Inside a robot's hollow base, two cable bundles are gripped before they rise through the turning joint. We need the bracket that carries their clamp; 1,500 a year.

Take the foot of a cast post's flat face as datum: x runs from the face toward the rear opening, y to the left as seen from that opening, starting 2 mm inside the post's right side, and z up from the base's inner floor. The post has two M6 threads at z 32, y 11 and 33. The clamp is a block 30 mm in x, 96 in y and 46 high. Its middle is at x 30, y 98, and its underside at z 12. One M6 × 50 screw through its middle holds it, and the tip reaches 10 mm below the clamp.

All screws on the post are driven from the rear opening, in a straight line. Allow for 100 N of cable pull, up or down. The space is dry.

The clamp lies flat while the post stands upright, so one piece of 4 mm S235 sheet with a single bend joins them. It is laser-cut, bent and zinc-plated.

The floor is a strip 36 mm wide and 148 mm long, which ends 2 to 3 mm beyond the clamp. Its underside is 8 mm above the base's floor, which leaves 2 mm below the screw's tip. The ear is bent up only at one end, over 44 mm of the length. It stands beside the clamp, so a driver reaches both 6.6 mm holes past it.

The clamp's screw threads into the sheet itself. Four millimetres give four turns of M6, enough for a cable clamp, and no nut has to be held in a closed space.

With 100 N at the clamp's middle, 54 mm from the ear's edge, the strip sees 5,400 N mm / 96 mm³ = 56 MPa.

The part in build123d (millimetres):

```python
"""Clamp bracket.

Here x runs from the strip's rear edge toward the post, whose face is at x = 48; y is the brief's; z = 0 is the strip's underside,
8 mm above the base's inner floor. SHELF_PLACE, SHELF_POST and SHELF_BOLTS count from the robot's first axis and the base's underside,
which lies 8 mm below that floor.
"""

import math
from collections import namedtuple
from build123d import *

X, Y, Z = Vector(1, 0, 0), Vector(0, 1, 0), Vector(0, 0, 1)
Drilling = namedtuple("Drilling", "at way d depth tap thread pitch ream", defaults=(0, 0, 0, False))
Bolts = namedtuple("Bolts", "m length grip way seats head", defaults=("cap",))  # seats: under the heads


def view(axis):
    """The plane in which outlines square to this axis are drawn: (x, y), (x, z) or (y, z)."""
    return Plane.YZ if abs(axis.X) > 0.9 else Plane.XZ if abs(axis.Y) > 0.9 else Plane.XY


DRAFT = 1.5
PITCH = {3: 0.5, 4: 0.7, 5: 0.8, 6: 1, 8: 1.25, 10: 1.5, 12: 1.75, 16: 2, 20: 2.5, 30: 2}
TAP_DRILL = {3: 2.5, 4: 3.3, 5: 4.2, 6: 5, 8: 6.8, 10: 8.5, 12: 10.2, 16: 14, 20: 17.5, 30: 28}
CLEARANCE = {3: 3.4, 4: 4.5, 5: 5.5, 6: 6.6, 8: 9, 10: 11, 12: 13.5, 16: 17.5, 20: 22}
SHELF_PLACE, SHELF_THICK, SHELF_BENDS = Pos(-235, -148, 16), 4, [(40, 1)]
SHELF_POST = SHELF_PLACE.position.X + SHELF_BENDS[0][0] + 2 * SHELF_THICK
SHELF_BOLTS = Bolts(6, 20, SHELF_THICK, X, [Vector(SHELF_POST - SHELF_THICK, y, 40) for y in (-137, -115)])
SHELF_CLAMP = Pos(18, 98, SHELF_THICK)
SHEET = 2


def point(frame, *at):
    return (frame * Pos(Vector(*at))).position


def heading(frame, way):
    return point(frame, way) - frame.position


def outline(corners):
    """A polygon of (u, v, corner radius)."""
    with BuildSketch() as sketch:
        with BuildLine():
            Polyline([c[:2] for c in corners], close=True)
        make_face()
        for u, v, r in corners:
            if r:
                fillet(sketch.vertices().sort_by_distance((u, v, 0))[0], r)
    return sketch.face()


def oblong(u0, u1, v0, v1, r):
    return outline([(u0, v0, r), (u1, v0, r), (u1, v1, r), (u0, v1, r)])


def disc(r, u=0, v=0):
    return Face(Wire.make_circle(r, Plane((u, v, 0))))


def block(shape, axis, start, end, edge=0, draft=DRAFT):
    """An outline drawn out along an axis, narrowing by the draft, with its far edge rounded."""
    with BuildPart() as made:
        prism = extrude(shape, abs(end - start), dir=Z).solid()
        if draft:
            add(prism.draft(prism.faces().sort_by(Axis.Z)[1:-1], Plane.XY, draft), mode=Mode.REPLACE)
        if edge:
            fillet(made.faces().sort_by(Axis.Z)[-1].edges(), edge)
    forward = view(axis).z_dir.dot(axis) * (end - start) > 0
    return Pos(axis * start) * view(axis).location * (made.solid() if forward else made.solid().mirror(Plane.XY))


def spun(profile, place=Location(), solid=False):
    """A closed profile of (r, z) revolved about z; if solid, an outer line that is closed along the axis."""
    if solid:
        profile = [(0, profile[0][1]), *profile, (0, profile[-1][1])]
    with BuildPart() as made:
        with BuildSketch(Plane.XZ):
            with BuildLine():
                Polyline(profile, close=True)
            make_face()
        revolve(axis=Axis.Z)
    return place * made.solid()


def tapped(points, way, m, thread, depth=None):
    return [Drilling(Vector(p), way, TAP_DRILL[m], depth or math.ceil(thread + 2 * PITCH[m]), m, thread, PITCH[m]) for p in points]


def holding(bolts, through=0):
    """The tapped holes for a set of screws: blind, or through a wall of that thickness."""
    thread = math.ceil((through or bolts.length - bolts.grip) + 2 * PITCH[bolts.m])
    return tapped([p + bolts.way * bolts.grip for p in bolts.seats], bolts.way, bolts.m, thread)


def moved(bolts, place):
    return bolts._replace(way=heading(place, bolts.way), seats=[point(place, p) for p in bolts.seats])


def drill(holes):
    """Takes drilled, reamed and tapped holes out of the part that is being built."""
    tools = []
    for hole in holes:
        r, mouth = hole.d / 2, (hole.tap or hole.d) / 2
        line = [(mouth, -0.5), (mouth, hole.thread), (r, hole.thread)] if hole.tap else [(r, -0.5)]
        tools.append(spun([(0, -0.5), *line, (r, hole.depth), (0, hole.depth + 0.6 * r)], Plane(hole.at, z_dir=hole.way).location))
    add(tools, mode=Mode.SUBTRACT)


def clamp_bolt(place):
    return moved(Bolts(6, 50, 40, -Z, [Z * 40]), place)


def bend_factor(radius, thick):
    return 0.38 if radius <= thick else 0.43 if radius <= 3 * thick else 0.5


def bend_length(radius, thick=SHEET):
    return math.pi / 2 * (radius + bend_factor(radius, thick) * thick)


def pierced(shape, holes, windows=()):
    """A flat blank less its round holes (u, v, d) and its windows."""
    with BuildSketch() as blank:
        add(shape)
        add([disc(d / 2, u, v) for u, v, d in holes] + list(windows), mode=Mode.SUBTRACT)
    return blank.face()


def folded(blank, thick, bends=(), radius=0):
    """A blank with square bends across its x, each as (x where it starts, 1 up or -1 down)."""
    flat, place, start = block(blank, Z, 0, thick, draft=0), Location(), -1000
    with BuildPart() as made:
        for end, side in (*bends, (1000, 0)):
            leg = flat & block(oblong(start, end, -1000, 1000, 0), Z, -1, thick + 1, draft=0)
            add(place * leg)
            if side:
                hinge = Vector(end, 0, thick + radius if side > 0 else -radius)
                add(place * Solid.revolve(leg.faces().sort_by(Axis.X)[-1], 90, Axis(hinge, -Y * side)))
                start = end + bend_length(radius, thick)
                place = place * Pos(hinge) * Rot(0, -90 * side, 0) * Pos(-hinge) * Pos(end - start, 0, 0)
    return made.part


SHELF_TAP = holding(clamp_bolt(SHELF_CLAMP), SHELF_THICK)


def clamp_bracket_blank():
    """The ear's holes are placed by their height when it is bent up."""
    floor = SHELF_BENDS[0][0] + bend_length(SHELF_THICK, SHELF_THICK) - 2 * SHELF_THICK - SHELF_PLACE.position.Z
    holes = [(floor + p.Z, p.Y - SHELF_PLACE.position.Y, CLEARANCE[6]) for p in SHELF_BOLTS.seats]
    return pierced(outline([(0, 0, 4), (74, 0, 4), (74, 44, 4), (36, 44, 2), (36, 148, 4), (0, 148, 4)]), holes)


with BuildPart() as made:
    add(folded(clamp_bracket_blank(), SHELF_THICK, SHELF_BENDS, SHELF_THICK))
    drill(SHELF_TAP)

result = made.part
```
